- Closes one stator slot after winding and keeps the two coils in it apart. They belong to different phases, with up to 390 V between them.
- Distances run from the motor axis along the slot's centre line. The lined slot is 5.4 mm wide at 20.8 mm and widens by 15° on each side.
- At the mouth, two liner lips leave a 2.2 mm opening. Their rear faces slope 15° from square and start 21.2 mm out, at the opening's edges.
- The lined slot's floor is 30.8 mm out on the centre line and slopes 15° toward the axis on either side.
- A 2 mm lane is free between the coils. They start 0.55 mm behind the lips' rear faces.
- The liner is 81 mm long. Entry is from one end, after winding; impregnating resin follows.
- Class F winding, 155 °C.
- 24,000 a year.

Two jobs, closing the mouth and parting the coils, fit in one T-shaped section. It is constant along the slot, so the wedge is sawn from an extruded profile and needs no mould. Glass-filled PPS insulates and stands the 155 °C.

The cap is 5.2 mm wide, about 0.1 mm clear of the liner on each side, and overlaps each lip by 1.5 mm, so it can't fall through the mouth. It is only 0.5 mm thick, to leave room for copper, and its two halves slope with the lips. The stem is 1.2 mm thick and slides down the 2 mm lane with 0.4 mm on either side. It stops short of the lined floor, by 0.25 mm at its corners and 0.4 mm in the middle, which is too little for the 0.56 mm wire to slip round it. A gap of 0.05 mm at the corners would be too tight for an extruded profile: its depth of nearly 10 mm varies by about ±0.1 mm, so the deepest wedges would be some 0.05 mm too deep and jam between lips and floor. With 0.25 mm the deepest still have 0.15 mm to spare, and the shallowest leave 0.35 mm at the corners. At 81 mm the wedge is as long as the liner. The resin then fixes it.

The part in FreeCAD (millimetres):

```python
"""Slot wedge."""

import math
import FreeCAD as App
import Part
from FreeCAD import Vector

MODULES, MODULE_L = 5, 15
STACK_L = MODULES * MODULE_L
TEETH = 12
SLOT_MOUTH = 2.2
SLOT_TOP, SLOT_FLOOR = 20.5, 30  # along the tooth, from the axis
LINER_T = 0.25
LINER_OUT = 3
WEDGE_W, WEDGE_T, SEPARATOR_T = 5.2, 0.5, 1.2
STEM_GAP = 0.25  # from the stem's corners to the lined floor: the profile's depth varies by 0.1, and the wire is 0.56
polar = lambda r, degrees: (r * math.cos(math.radians(degrees)), r * math.sin(math.radians(degrees)))


def wedge_points():
    """A T: its cap lies behind the liner's lips and shuts the slot, and its stem parts the two phases."""
    c, s = polar(1, 180 / TEETH)
    lips, stem = SLOT_TOP + LINER_T, SEPARATOR_T / 2
    half = [((u - y * s) / c, y) for u, y in ((lips, SLOT_MOUTH / 2), (lips, WEDGE_W / 2), (lips + WEDGE_T, WEDGE_W / 2), (lips + WEDGE_T, stem), (SLOT_FLOOR - LINER_T - STEM_GAP, stem))]
    return [*[(x, -y) for x, y in half], *half[::-1]]


def make_slot_wedge():
    points = [Vector(x, y, 0) for x, y in wedge_points()]
    profile = Part.Face(Part.makePolygon([*points, points[0]]))
    return profile.extrude(Vector(0, 0, STACK_L + 2 * LINER_OUT))


result = make_slot_wedge()
Part.show(result)
```
